- Carries the liquid units under a spraying drone: tank coupling, flow meter and valve.
- Datum: underside of the body's floor (z = 0), on the tank outlet's axis (x = 0 forward, y = 0).
- Floor: M4 inserts at x = 90 and 152, y = ±34. The pump's 4 mm foot, 76 x 80 mm, hangs from the same four points. A moulding stub sticks out at x = 105, y = 0. The floor is free to y = ±64 and x = 166.
- Coupling: 24 mm threaded stem on the axis, its flange seated at z = -189.
- Meter and valve: flat backs at x = 51, facing rearward; M4 threads at y = ±18, z = -153 and -103.
- The tank fills the space behind x = 31 down to z = -143.
- Load: 30 N down on the coupling when the tank is seated. The coupling opens over a 6 mm stroke.
- Wet with crop chemicals. 1,500 a year.

The coupling lies under the tank, the inserts lie in front of it, and the two units want an upright face between. A Z of 3.04 mm 5052 sheet joins all three with two bends; I laser-cut and anodise it. It is 80 mm wide, like the pump's foot.

The top flange lies between floor and pump foot, so the pump's four screws hold both and the pump's weight doesn't bend the bracket. A 14 mm hole clears the stub.

The web stands 17 mm ahead of the tank. Pushing 30 N on the coupling, 90 mm behind the nearer pump screws, gives 2.7 N m there. Across their holes 71 mm of sheet remains, so the stress is only 25 MPa. Stiffness matters more: the coupling dips about 1.6 mm, which its 6 mm stroke must absorb. The 24.5 mm coupling hole sits near the lower flange's free end, where there is little bending.

The model, in CadQuery:

```python
"""Pump bracket, in the whole drone's coordinates: the brief's datum lies at x = 92, y = 0, z = 415."""

import cadquery as cq
from cadquery.selectors import NearestToPointSelector

CLEAR = {3: 3.4, 4: 4.5, 5: 5.5, 6: 6.6}  # clearance holes
FLOOR_Z = 415
FLOOR_RIBS_X = (197, 229)
OUTLET_X = 92
BRACKET_T, BRACKET_BEND, BRACKET_W, BRACKET_X, BRACKET_Z = 3.04, 3.2, 80, (70, 140, 252), 226
SPRUE_X, SPRUE_ROOM = FLOOR_RIBS_X[0], 14  # a hole clears the moulding stub under the floor
PUMP_X = 213
PUMP_SCREWS = [(PUMP_X + x, y) for x in (-31, 31) for y in (-34, 34)]
METER_Z = 262
VALVE_Z = 312
UNIT_SCREW_Y = 18
COUPLING_D = 24

UNIT_SCREWS = [(y, z) for z in (METER_Z, VALVE_Z) for y in (-UNIT_SCREW_Y, UNIT_SCREW_Y)]

web, half = BRACKET_X[1], BRACKET_W / 2

# the folded sheet, with sharp bends
bracket = (
    cq.Workplane("XZ")
    .polyline([
        (BRACKET_X[0], BRACKET_Z - BRACKET_T),
        (web + BRACKET_T, BRACKET_Z - BRACKET_T),
        (web + BRACKET_T, FLOOR_Z - BRACKET_T),
        (BRACKET_X[2], FLOOR_Z - BRACKET_T),
        (BRACKET_X[2], FLOOR_Z),
        (web, FLOOR_Z),
        (web, BRACKET_Z),
        (BRACKET_X[0], BRACKET_Z),
    ])
    .close()
    .extrude(half, both=True)
)

# inside and outside of the two bends
bracket = (
    bracket
    .edges(
        NearestToPointSelector((web, 0, BRACKET_Z))
        + NearestToPointSelector((web + BRACKET_T, 0, FLOOR_Z - BRACKET_T))
    )
    .fillet(BRACKET_BEND)
    .edges(
        NearestToPointSelector((web + BRACKET_T, 0, BRACKET_Z - BRACKET_T))
        + NearestToPointSelector((web, 0, FLOOR_Z))
    )
    .fillet(BRACKET_BEND + BRACKET_T)
)

# pump screws and sprue in the top flange
top = cq.Workplane("XY", origin=(0, 0, FLOOR_Z))
bracket = bracket.copyWorkplane(top).pushPoints(PUMP_SCREWS).hole(CLEAR[4], BRACKET_T)
bracket = bracket.copyWorkplane(top).pushPoints([(SPRUE_X, 0)]).hole(SPRUE_ROOM, BRACKET_T)

# outlet coupling in the bottom flange
bracket = (
    bracket.copyWorkplane(cq.Workplane("XY", origin=(0, 0, BRACKET_Z)))
    .pushPoints([(OUTLET_X, 0)])
    .hole(COUPLING_D + 0.5, BRACKET_T)
)

# meter and valve screws in the web
bracket = (
    bracket.copyWorkplane(cq.Workplane("YZ", origin=(web + BRACKET_T, 0, 0)))
    .pushPoints(UNIT_SCREWS)
    .hole(CLEAR[4], BRACKET_T)
)

result = bracket
```
